- Closes the step between a narrow flange neck and a wider tube in a high-vacuum pump port, and holds both on one axis while they are joined.
- Datum: the shoulder on the flange's neck.
- Flange side: a stainless spigot of 107.9 diameter that stands 6 mm out from the shoulder.
- Tube side: polished stainless tube, 127 outside, wall 3, its square-cut end 6 mm from the shoulder.
- Both joints are permanent and leak-tight at 5e-5 Pa.
- Nothing may narrow the passage below 102.
- Loads: 1 bar from outside; 40 N m of bending from the valve and pump that hang on the flange.
- One per machine, 30 machines a year.

Spigot and tube differ by 6.5 mm in radius, so a flat ring bridges them. It is turned from 304 hollow bar, which welds to both neighbours.

The bore is 108, 0.1 over the spigot. The outside is 127, flush with the tube, and the thickness of 6 matches the spigot's length.

A bare ring would have to be lined up with the tube by eye. A lip of 120.7 diameter, 2 high, enters the tube's 121 bore and centres it without a jig. The lip's inner side slopes, so it leaves no narrow pocket.

The ring bends like a short ledge. Air puts 2.7 N on each millimetre round the spigot, and the 40 N m adds 4.4 at the worst place. With a lever of 6.5 that makes 46 N mm per mm, and 6 x 46 / 6² = 7.7 MPa.

The part in OpenSCAD (millimetres):

```openscad
// Port ring. Centres the flange's neck in the wider tube.

$fn = 180;

PORT_D = 127;
PORT_WALL = 3;
PORT_RING_T = 6;

PORT_SPIGOT = 108;

r = PORT_SPIGOT / 2;
pilot = PORT_D / 2 - PORT_WALL - 0.15;
t = PORT_RING_T;

rotate_extrude()
    polygon([
        [r, 0],
        [PORT_D / 2, 0],
        [PORT_D / 2, t],
        [pilot, t],
        [pilot, t + 2],
        [pilot - 2, t + 2],
        [pilot - 4, t],
        [r, t]
    ]);
```
